- Spacer that holds a small camera in front of a sensor mast on an indoor vehicle.
- Mast: front face 40 mm wide, flat between edges rounded to 6 mm, with two M4 threads side by side, 20 mm apart. This pair is the datum.
- Camera: 70 × 30 × 28 mm, 70 g, flat back, with two through holes on the same 20 mm.
- A 3 mm cable leaves the camera's back 10 mm above the screws. It bends up and then into a hole in the mast 35 mm above them. Its bends need a radius of 13.5 mm.
- The view must not droop or shake.
- One per vehicle, 150 a year.

What sets the distance is the cable. It needs two bends of 13.5 mm between camera and mast, so at least 27 mm. I make the arm 36 mm long.

A solid block is the simplest stiff spacer: 40 × 12 mm aluminium flat bar, milled to 36 mm wide, as that width is not a usual stock size, and sawn to length. It weighs about 40 g. Both sawn ends are the seats. The 36 mm width gives the camera a broad base against twisting. On the mast the arm bears only on the flat, which is 40 − 2 × 6 = 28 mm wide; the outer 4 mm on each side stand free over the rounded edges. The holes reach 12.25 mm from the middle and so lie within the flat's 14 mm.

The 12 mm height reaches only 6 mm above the screws. The cable, 10 mm above them, therefore passes over the arm with 2.5 mm to spare.

Two 4.5 mm holes run right through, 20 mm apart. Long M4 screws can then clamp camera, arm and mast together in one go, and the arm needs no threads. It is tumbled and anodised black, which avoids glare near the lens.

The model, in build123d:

```python
"""Camera arm."""

from build123d import *

def two(x):
    return [(-x, 0), (x, 0)]


CLEAR = {3: 3.4, 4: 4.5, 5: 5.5, 6: 6.6, 8: 9, 12: 13.5}  # ISO 273, medium
CAMERA_ARM = (36, 12, 36)
CAMERA_SCREWS = two(10)


def holes(spots, d, on=Plane.XY, depth=None):
    with Locations(on), Locations(*spots):
        Hole(d / 2, depth)


def slab(w, h, z0, z1, r=0, at=((0, 0),), on=Plane.XY, mode=Mode.ADD):
    with BuildSketch(on.offset(z0)) as outline, Locations(*at):
        RectangleRounded(w, h, r) if r else Rectangle(w, h)
    extrude(outline.sketch, z1 - z0, mode=mode)


with BuildPart() as arm:
    slab(*CAMERA_ARM[:2], 0, CAMERA_ARM[2])
    holes(CAMERA_SCREWS, CLEAR[4])

result = arm.part
```
